A steel angle, 40 × 40 × 4 mm, reaches out behind a robot's turning column and carries a heavy welding cable. It needs something to fix it to the column so that it can be taken off.

- Datum: the centre of four M8 threads in flat pads on the column, 98 mm apart along the angle and 66 mm apart in height.
- The angle runs level. Its upright leg lies against this part, from 20 mm below the datum to 20 mm above, and is welded to it.
- The angle's far end is 557 mm from the datum.
- Load there: the cable, and up to 100 N in any direction when someone pulls on it.
- M8 cap screws, heads 13 mm across, driven from outside after welding.
- Make 500 a year. Paint follows.

A flat plate does this: it takes the weld on its face and the screws beside it. It is laser-cut from S235, like the angle a steel that welds easily, and tumbled before welding.

The 33 mm from datum to screws leaves 6.5 mm between each screw head and the angle's leg, enough for the weld and the head. A sideways pull of 100 N at 557 mm gives 56 N m. Over 98 mm that is about 570 N, or 285 N on each of two screws.

The plate bends over the 13 mm from screw to angle. On a strip 26 mm wide and 5 mm thick that makes about 35 MPa, so 5 mm is ample. The outline, 130 × 90 mm, leaves at least 7.5 mm of steel outside the 9 mm holes.

CAD program (OpenSCAD, mm):

```openscad
/*
Outrigger foot.

The origin is on the column's turning axis, well away from the plate: the datum between the four threads, on the face of the pads, is at (-23, 116, 285).
The angle's far end points to -x, y runs outward from the pads to the angle, and z is up.
*/

$fn = 96;

CLEAR = 9;  // M8

OUTRIGGER_FOOT = [[-88, 240], [42, 330]];  // opposite corners (x, z)
OUTRIGGER_FOOT_R = 4;
OUTRIGGER_FOOT_Y = 116;
OUTRIGGER_FOOT_T = 5;
OUTRIGGER_Y = OUTRIGGER_FOOT_Y + OUTRIGGER_FOOT_T;
OUTRIGGER_TAPS = [[-72, 26], [252, 318]];  // x and z of the grid

module oblong(low, high, r) {
    offset(r = r) offset(delta = -r)
        translate(low) square(high - low);
}

// The holes in a piece that is screwed onto these threads.
module clearance(taps, d) {
    for (u = taps[0], v = taps[1])
        translate([u, v]) circle(d = d);
}

module plate() {
    translate([0, OUTRIGGER_Y, 0])
        rotate([90, 0, 0])
            linear_extrude(height = OUTRIGGER_FOOT_T)
                difference() {
                    oblong(OUTRIGGER_FOOT[0], OUTRIGGER_FOOT[1], OUTRIGGER_FOOT_R);
                    clearance(OUTRIGGER_TAPS, CLEAR);
                }
}

plate();
```
